Beside the operator's left hand, in the left wall of a tool grinder's base, sit the emergency stop, four fuses and the main switch. This part holds them and shuts the wall.

Measure from its middle in mm, x to the rear, y down.

- Wall recess 168 x 64, window 140 x 46, M4 threads at x ±77, y ±24.
- Emergency stop, nearest the operator: 22 neck at x -54, legend ring 45 across, key 2.8 wide reaching 12.85 down from the axis.
- Main switch: 30 neck at x 43, front plate 48 square, nut 36 across flats, key 4.4 wide reaching 17.55 down.
- Four fuse holders between them: necks 14, heads 18, nuts 17 across flats. Fuses are changed from outside.
- Earth wire with an M4 ring terminal, inside.
- The stop is struck by hand, and the switch is turned and padlocked.
- Abrasive dust; 300 panels a year.

The space between the two large devices decides the layout. The stop's legend ring ends at x -31.5 and the switch's front plate begins at x 19. Four fuse holders in a row would need at least 72 mm for their heads alone, so they stand two by two, 22 mm apart. That leaves 4 mm between the heads and at least 2.3 mm between the corners of the nuts.

The panel is 2 mm sheet steel, 166 x 62 mm, cut by laser. With several hole sizes and only 300 a year, a punching tool would not pay.

The stop's hole is 22.5 mm and the switch's 30.5 mm, each with a notch for the device's key. Without the notch, the hand that turns the main switch could turn its whole body and strain the wires behind. The fuse holes are 14.4 mm.

A 4 mm hole at x 17, y 17 takes an earth stud, because people touch this metal with mains voltage behind it.

The part in build123d (millimetres):

```python
"""Button panel."""

from build123d import *

SIDES = (-1, 1)
CUT = Mode.SUBTRACT
CLEAR = {4: 4.5, 5: 5.5, 6: 6.6, 8: 9, 10: 11, 14: 15.5}
PANEL_T = 2
BUTTON_PANEL = (166, 62)
BUTTON_HOLES = ((-54, 22.5), (43, 30.5))
DEVICE_NOTCH = {22.5: (3.2, 24.3), 30.5: (4.8, 33)}
FUSES_AT = [(x, y) for x in (-19, 3) for y in (-11, 11)]
FUSE_D = 14
BUTTON_STUD = (17, 17)


def corners(length, width, x=0, y=0):
    return [(x + i * length / 2, y + j * width / 2) for i in SIDES for j in SIDES]


def span(size, middle=0):
    return middle - size / 2, middle + size / 2


def slab(xs, ys, zs, mode=Mode.ADD):
    with Locations((min(xs), min(ys), min(zs))):
        Box(*(abs(b - a) for a, b in (xs, ys, zs)), align=Align.MIN, mode=mode)


def device_notch(d, t, x=0):
    """The notch in a panel's hole of diameter d."""
    width, height = DEVICE_NOTCH[d]
    slab(span(width, x), (0, height - d / 2), (0, t), CUT)


def panel_screws(size):
    return corners(size[0] - 12, size[1] - 14)


def flat_plate(size, t, radius, fixings=(), fixing_d=0, openings=(), others=()):
    with BuildPart() as plate:
        with BuildSketch():
            RectangleRounded(*size, radius)
            for at, d in [*((at, fixing_d) for at in fixings), *(((x, 0), d) for x, d in openings), *others]:
                with Locations(at):
                    Circle(d / 2, mode=CUT)
        extrude(amount=t)
    return plate.part


size = BUTTON_PANEL
openings = BUTTON_HOLES
others = [(BUTTON_STUD, 4), *((at, FUSE_D + 0.4) for at in FUSES_AT)]

with BuildPart() as panel:
    add(flat_plate(size, PANEL_T, 5, panel_screws(size), CLEAR[4], openings, others))
    for x, d in openings:
        if d in DEVICE_NOTCH:
            device_notch(d, PANEL_T, x)

result = panel.part
```
